- Watertight lower body of a 1.2 m, 16 kg survey boat.
- Datum (mm): x forward from the stern edge, y to port, z up from the keel line.
- Deck: seats level at z = 168 inside a 350 wide outline, on 33 M4 screws 14 inside its edge.
- Propellers: 60 across in 73 rings, centred at x 140, y ±60, z 42; the rings screw on at x 163, y ±29 and ±91 (M4). Their shafts rise 8° forward, and enter by slots 120 × 18 at x 250.
- Rudder tubes: M12, at x 72, y ±60. Skeg: M4, at x 54 and 140.
- Sounder well: 84 across at x 490, tapering aft. Cooling block: 42 × 104 at x 375. Drain: M12, in the stern at z 108.
- Batteries: together 180 × 172 × 85, centred at x 632, standing at z 30.
- Fresh water, sun, gravel.
- 40 a year.

The hull must be tight, light and smooth, with many fittings at set heights inside. I vacuum-form it from 7 mm ASA, keel up over a plug. That gives one seamless skin which stands sunlight, and makes the inside the accurate face, where the gear is bedded. In a frame of 1300 × 450 the plug stretches the sheet from 0.59 to about 0.78 m², so 7 mm thins to the 5 mm drawn, on average; a 5 mm sheet would end at 3.7.

The plug needs draft. The sides flare 9° or more and the transom rakes 5°.

Amidships the bottom is deep, for the batteries. Aft it rises as one plane at 13.5° to a flat whose underside lies at z = 84. That leaves about 12 mm over the propeller tips and room for the rings. The guards' seats are spot-faced there, because the formed outside varies with the sheet's thickness.

At the top the sheet turns out through an 8 mm radius into a level flange for the deck's screws. Slots, well and cooler openings are routed upright, so the cooler's is longer by the lean of its block. The round holes are drilled in a jig.

CAD program (build123d, mm):

```python
"""Hull."""

import functools
import math
from build123d import *

SIDES = (1, -1)  # port, starboard
BED = 0.5
CLEAR = {3: 3.4, 4: 4.5, 6: 6.6, 8: 8.4, 12: 12.2, 16: 16.25}  # clearance holes by thread
DECK_Z = 180
DECK_T = 4
HULL_T = 5
HALF_BEAM, STERN_HALF, STERN_ANGLE, BOW_ANGLE, SHOULDER_X = 175, 132, 7, 25, 841
STERN_R, QUARTER_R, SHOULDER_R, NOSE_R = 16, 2500, 600, 20
UNDER_DECK = DECK_Z - DECK_T
FRAME_T = 6
PACKING_GAP = 2
FRAME_Z = UNDER_DECK - FRAME_T
FLANGE_Z = FRAME_Z - PACKING_GAP
FLANGE_OUT, FLANGE_R, SCREW_IN = 5.5, 8, 14
SCREW_RUNS, STERN_SCREW_YS = [62, 112, *range(180, 1180, 83)], (-55, 0, 55)  # along the edge from the bow; across the stern
HULL_ROWS = [
    (0, 89, 70, 22, 103, 9), (90, 89, 86, 22, 114, 9), (155, 89, 97, 22, 122, 9), (180, 87.5, 99, 22, 125, 9),
    (205, 83, 100, 22, 128, 9), (230, 77, 101, 23, 131, 9), (330, 53, 100, 27, 140, 12), (430, 29, 88, 36, 143, 16),
    (480, 17, 74, 48, 143, 16), (505, 11, 65, 56, 143, 16), (530, 6.5, 55, 65, 143, 16), (555, 5, 50, 70, 143, 16),
    (720, 5, 50, 70, 143, 16), (790, 19, 24, 70, 138, 23), (860, 40, 9, 62, 124, 28), (930, 58, 5, 46, 101, 30),
    (1000, 76, 3, 32, 69, 27), (1060, 98, 2, 18, 41, 21), (1110, 130, 2, 10, 19, 16), (1165, 180, 1, 6, 2, 10)]
TRANSOM_X, TRANSOM_RAKE, TRANSOM_R = 24, 5, 11
STERN_FLOOR = HULL_ROWS[0][1]
STERN_BOTTOM = STERN_FLOOR - HULL_T
SKEG_SCREWS = [(54, 0), (140, 0)]
PROP_Y = 60
FOOT_X = 146
FOOT_L = 48
FOOT_W = 16
FOOT_Z = STERN_BOTTOM + 0.5
YOKE_X = 163
YOKE_SPAN = 62
LOG_X = 250
LOG_SLOT_L = 120
LOG_SLOT_W = 18
BEARER_X = 375
COOLER_PLUG = (42, 104, 10)
STOCK_X = 72
SOUNDER_X = 490
WELL_D = 84
WELL_TAIL = 62
WELL_TAIL_D = 14
DRAIN_Z = 108


def sind(angle):
    return math.sin(math.radians(angle))


def cosd(angle):
    return math.cos(math.radians(angle))


def tand(angle):
    return math.tan(math.radians(angle))


def pad(length, width, radius, at=(0, 0, 0)):
    with BuildSketch(Plane(at), mode=Mode.PRIVATE) as sketch:
        RectangleRounded(length, width, radius)
    return sketch.sketch


@functools.cache
def plan(inset):
    """The deck's outline, so far inside its edge."""
    half = HALF_BEAM - inset
    stern = STERN_HALF + inset * tand(STERN_ANGLE) - inset / cosd(STERN_ANGLE)
    quarter = inset + (half - stern) / tand(STERN_ANGLE)
    shoulder = SHOULDER_X - inset * tand(BOW_ANGLE / 2)
    port = [(inset, stern, STERN_R), (quarter, half, QUARTER_R), (shoulder, half, SHOULDER_R), (shoulder + half / tand(BOW_ANGLE), 0, NOSE_R)]
    turns = [(x, -y, r) for x, y, r in port] + port[-2::-1]
    with BuildSketch(mode=Mode.PRIVATE) as sketch:
        Polygon(*[turn[:2] for turn in turns], align=None)
        for x, y, r in turns:
            fillet(sketch.vertices().sort_by_distance((x, y, 0))[0], max(r - inset, 3))
    return sketch.sketch


def flange_screws():
    """Places of the flange screws, from the bow aft."""
    line = plan(SCREW_IN).wire()
    nose = line.param_at_point((line.bounding_box().max.X, 0, 0))
    runs = [way * run / line.length for run in SCREW_RUNS for way in SIDES]
    return [tuple(line.position_at((nose + run) % 1))[:2] for run in runs] + [(SCREW_IN, y) for y in STERN_SCREW_YS]


def hull_row(x):
    """The hull's sizes at x, on fair curves through HULL_ROWS."""
    k = min(max(sum(row[0] <= x for row in HULL_ROWS) - 1, 0), len(HULL_ROWS) - 2)
    rates = [[(v - u) / (b[0] - a[0]) for u, v in zip(a, b)] for a, b in zip(HULL_ROWS, HULL_ROWS[1:])]
    slopes = [[2 * p * q / (p + q) if p * q > 0 else 0 for p, q in zip(rates[max(i - 1, 0)], rates[min(i, len(rates) - 1)])] for i in (k, k + 1)]
    h = HULL_ROWS[k + 1][0] - HULL_ROWS[k][0]
    t = (x - HULL_ROWS[k][0]) / h
    return [(1 + 2 * t) * (1 - t) ** 2 * a + t * (1 - t) ** 2 * h * p + t * t * (3 - 2 * t) * b + t * t * (t - 1) * h * q
            for a, b, p, q in zip(HULL_ROWS[k], HULL_ROWS[k + 1], *slopes)][1:]


def topside(x, z, side=1):
    """A point on the inside of the straight, flared side."""
    half, flare = hull_row(x)[3:]
    return Vector(x, side * (half - (FLANGE_Z - z) * tand(flare)), z)


def hull_point(x, t):
    """A point inside the skin: t runs from 0 to 1 round the bilge, and on to 2 up the side."""
    keel, flat, bilge = hull_row(x)[:3]
    knuckle = topside(x, keel + bilge)
    if t > 1:
        return knuckle + (topside(x, FLANGE_Z + 40) - knuckle) * (t - 1)
    return Vector(x, flat, keel) * (1 - t) ** 2 + topside(x, keel) * 2 * t * (1 - t) + knuckle * t * t


def skin_point(x, t, out):
    """The point at station x that lies `out` beyond the inside of the skin."""
    at = x
    for _ in range(4):
        normal = (hull_point(at, t + 0.001) - hull_point(at, t - 0.001)).cross(hull_point(at + 1, t) - hull_point(at - 1, t)).normalized() * out
        point, at = hull_point(at, t) + normal, x - normal.X
    return Vector(x, point.Y, point.Z)


def hull_section(x, out):
    bilge, top = [skin_point(x, k / 8, out) for k in range(9)], skin_point(x, 2, out)
    port = [Edge.make_spline(bilge, [Vector(0, 1, 0), (top - bilge[-1]).normalized()], parameters=list(range(9))), Edge.make_line(bilge[-1], top)]
    keel, deck = (Edge.make_line((x, -p.Y, p.Z), p) for p in (bilge[0], top))
    return Wire([keel, *port, deck, *[edge.mirror(Plane.XZ) for edge in port[::-1]]])


@functools.cache
def hull_body(out):
    """The hull as a solid: 0 is the room inside it, HULL_T its outside."""
    with BuildPart(mode=Mode.PRIVATE) as body:
        add(Solid.make_loft([hull_section(x, out) for x in range(15, 1166, 25)]))
        split(bisect_by=Plane((TRANSOM_X + HULL_T - out, 0, FLANGE_Z), z_dir=(cosd(TRANSOM_RAKE), 0, sind(TRANSOM_RAKE))))
        split(bisect_by=Plane.XY.offset(FLANGE_Z + 3), keep=Keep.BOTTOM)
        fillet(body.faces().sort_by(Axis.X)[0].edges().sort_by(Axis.Z)[:-1], TRANSOM_R - HULL_T + out)
    return body.part


def hull_form(out):
    """That body under a slab, with the round in which the sheet turns out into the flange."""
    with BuildPart(mode=Mode.PRIVATE) as form:
        add(hull_body(out))
        extrude(Pos(0, 0, FLANGE_Z - out) * plan(FLANGE_OUT - HULL_T + out), 2 * HULL_T)
        fillet(form.faces().filter_by(Plane.XY).sort_by(Axis.Z)[-2].inner_wires()[0].edges(), FLANGE_R - out)
    return form.part


def teardrop(big_d, small_d, length):
    """The outline round two circles, the small one aft."""
    lean = math.degrees(math.asin((big_d - small_d) / 2 / length))
    big, small = [(x - d / 2 * sind(lean), d / 2 * cosd(lean)) for x, d in ((0, big_d), (-length, small_d))]
    with BuildSketch(mode=Mode.PRIVATE) as sketch:
        with BuildLine():
            ThreePointArc(big, (big_d / 2, 0), (big[0], -big[1]))
            Line((big[0], -big[1]), (small[0], -small[1]))
            ThreePointArc((small[0], -small[1]), (-length - small_d / 2, 0), small)
            Line(small, big)
        make_face()
    return sketch.sketch


def well_outline(grow, z=0):
    return Pos(SOUNDER_X, 0, z) * teardrop(WELL_D + 2 * grow, WELL_TAIL_D + 2 * grow, WELL_TAIL)


SCREWS = flange_screws()
GUARD_SCREWS = [(YOKE_X, side * PROP_Y + a * YOKE_SPAN / 2) for side in SIDES for a in SIDES]
RUN_ANGLE = math.degrees(math.atan(hull_row(BEARER_X)[0] - hull_row(BEARER_X + 1)[0]))
DRAIN = Plane((TRANSOM_X + (FLANGE_Z - DRAIN_Z) * tand(TRANSOM_RAKE), 0, DRAIN_Z), x_dir=(0, 1, 0), z_dir=(-cosd(TRANSOM_RAKE), 0, -sind(TRANSOM_RAKE)))
HULL_HOLES = [*[(x, y, CLEAR[4]) for x, y in SCREWS + GUARD_SCREWS + SKEG_SCREWS], *[(STOCK_X, side * PROP_Y, CLEAR[12]) for side in SIDES]]


def hull_openings():
    """They are routed upright, so the cooler's is longer by the lean of its plug."""
    lean = HULL_T * sind(RUN_ANGLE)
    with BuildSketch(mode=Mode.PRIVATE) as sketch:
        add(well_outline(0))
        with Locations(*[(LOG_X, side * PROP_Y) for side in SIDES]):
            SlotOverall(LOG_SLOT_L, LOG_SLOT_W)
        add(pad(COOLER_PLUG[0] * cosd(RUN_ANGLE) + lean + 2 * BED, COOLER_PLUG[1] + 2 * BED, COOLER_PLUG[2], (BEARER_X + lean / 2, 0, 0)))
    return sketch.sketch


def guard_seats():
    """Under each guard's foot and yoke; they run on aft, so that the guards slide off along their shafts."""
    seats = []
    for side in SIDES:
        for x, length, turn in ((FOOT_X, FOOT_L, 0), (YOKE_X, YOKE_SPAN + FOOT_W - 4, 90)):
            with BuildSketch(Plane((x - 2, side * PROP_Y, FOOT_Z)), mode=Mode.PRIVATE) as seat:
                SlotOverall(length + 10, FOOT_W + 6, rotation=turn)
            seats.append(seat.sketch)
    return seats


with BuildPart() as hull:
    add(hull_form(HULL_T))
    add(hull_form(0), mode=Mode.SUBTRACT)
    extrude(hull_openings(), STERN_FLOOR, both=True, mode=Mode.SUBTRACT)
    for seat in guard_seats():
        extrude(seat, -HULL_T, mode=Mode.SUBTRACT)
    with BuildSketch():
        for x, y, d in HULL_HOLES:
            with Locations((x, y)):
                Circle(d / 2)
    extrude(amount=DECK_Z, mode=Mode.SUBTRACT)
    with Locations(DRAIN):
        Cylinder(CLEAR[12] / 2, 4 * HULL_T, mode=Mode.SUBTRACT)

result = hull.part
```
